The left camera on a patrol robot's head needs a hood against sun and rain.

Measured from the housing's axis, at the tilt axis:
- The housing is a 108 mm cylinder with flats that make it 98 mm wide. Its window is 98 mm ahead, and its rear end 104 mm behind.
- On the outer flat, at mid-height, there are M3 threads 6 mm ahead and 76 mm behind.
- The same flat has four rubber plugs, within 27 mm of the axis point. They should be covered.
- The inner flat carries the hub on which the camera tilts, and only 4 mm separate it from the fixed barrel.
- Sun on the hood should heat the housing as little as possible.
- It must not block the view or rattle in the wind.
- 200 a year.

I bend and roll the hood from 1.21 mm 5052 sheet, powder coated white. The pieces are few, and rolling needs no tool of its own.

The roof is an arc of 58 mm inside radius over a housing of 54 mm, so 4 mm of air lies between them. On the outer side the sheet runs down into a flat skirt. It stands 2 mm off the housing's flat, covers the four plugs, and takes the two M3 screws, 8 mm long and 82 mm apart. Behind each screw lies an acetal strip 2 mm thick, 8 mm wide and 40 mm high, which also keeps the hood from rocking. Metal to metal, the skirt would let the sun's heat in: in still air, with 20 W/m²K lost from the roof's two faces together, about 70% of what the roof takes up would run down the sheet into the housing. Off the flat, the skirt warms up and gives 0.33 W/K back through the roof to the air; strips and screws pass 0.14 W/K on to the housing, and the air behind the skirt as much. That leaves 70% x 0.28 / (0.28 + 0.33), about 32%. The inner side has no skirt: it would have to be cut round the hub, in a gap of 4 mm.

The roof starts 108 mm behind the tilt axis, past the rear end. The front edge is raked. At the top it reaches 110 mm ahead, 12 mm beyond the window, to throw off rain and high sun. At the foot of the skirt it ends at 71 mm, which leaves the view to the side open.

The model, in FreeCAD:

```python
"""Left visor. A rolled roof with a skirt on the outer side, raked at the front.

From the housing's axis at the tilt axis, z runs ahead, y up and x outward; UP, AFT and the like only name directions in the code.
"""

import FreeCAD as App
import Part
from FreeCAD import Vector
from math import cos, radians, sin, tan

UP = Vector(0, 0, 1)
LEFT = Vector(1, 0, 0)
CLEAR = {2: 2.4, 2.5: 2.9, 3: 3.4, 4: 4.5, 5: 5.5, 6: 6.6, 8: 9, 10: 11}  # ISO 273 medium
THIN = 1.21
POD_X = 49
SKIRT_X = POD_X + 2  # the skirt stands on acetal strips 2 thick, which keep the roof's heat from the housing
VISOR_R, VISOR_START, VISOR_END, VISOR_REAR, VISOR_FRONT, VISOR_RAKE = 58, 40, 140, -108, 84, 0.45


def polar(r, angle):
    return r * cos(radians(angle)), r * sin(radians(angle))


VISOR_HOLES = [Vector(SKIRT_X, 0, z) for z in (-76, 6)]


def front(y):
    """Where the rake ends the inside of the sheet at height y."""
    return VISOR_FRONT + VISOR_RAKE * y


def flat(a, b):
    """A flat length of sheet, its inside running from a to b."""
    corners = [
        Vector(*a, VISOR_REAR),
        Vector(*b, VISOR_REAR),
        Vector(*b, front(b[1])),
        Vector(*a, front(a[1])),
    ]
    out = Vector(b[1] - a[1], a[0] - b[0], 0).normalize()
    return Part.Face(Part.makePolygon(corners + corners[:1])).extrude(out * THIN)


def rolled(x, y, r, start, end):
    """A rolled length of sheet, with inside radius r about (x, y)."""
    centre = Vector(x, y, 0)
    way = Vector(*polar(1, start), 0)
    low, high = UP * VISOR_REAR, UP * (front(y + r) + 10)
    corners = [
        centre + way * r + low,
        centre + way * (r + THIN) + low,
        centre + way * (r + THIN) + high,
        centre + way * r + high,
    ]
    sheet = Part.Face(Part.makePolygon(corners + corners[:1])).revolve(centre, UP, end - start)

    # The front edge stays square to the sheet: its height follows the inside all through the thickness
    middle = Vector(x, y, front(y))
    rims = []
    for rim in (r - THIN / 2, r + 1.5 * THIN):
        ellipse = Part.Ellipse(
            middle + Vector(0, rim, VISOR_RAKE * r), middle + Vector(rim, 0, 0), middle
        )
        rims.append(ellipse.toShape(radians(90 - end - 5), radians(90 - start + 5)))
    return sheet.cut(Part.makeRuledSurface(*rims).extrude(UP * 60))


knee = (VISOR_R - SKIRT_X * cos(radians(VISOR_START))) / sin(radians(VISOR_START))
setback = THIN * tan(radians(VISOR_START / 2))
skirt_top = (SKIRT_X, knee - setback)
roof_foot = (
    SKIRT_X - setback * sin(radians(VISOR_START)),
    knee + setback * cos(radians(VISOR_START)),
)

skirt = flat((SKIRT_X, -knee), skirt_top)
bend = rolled(SKIRT_X - THIN, skirt_top[1], THIN, 0, VISOR_START)
slope = flat(roof_foot, polar(VISOR_R, VISOR_START))
roof = rolled(0, 0, VISOR_R, VISOR_START, VISOR_END)

p = skirt.multiFuse([bend, slope, roof]).removeSplitter()
for place in VISOR_HOLES:
    p = p.cut(Part.makeCylinder(CLEAR[3] / 2, THIN, place, LEFT))

result = p
Part.show(result)
```
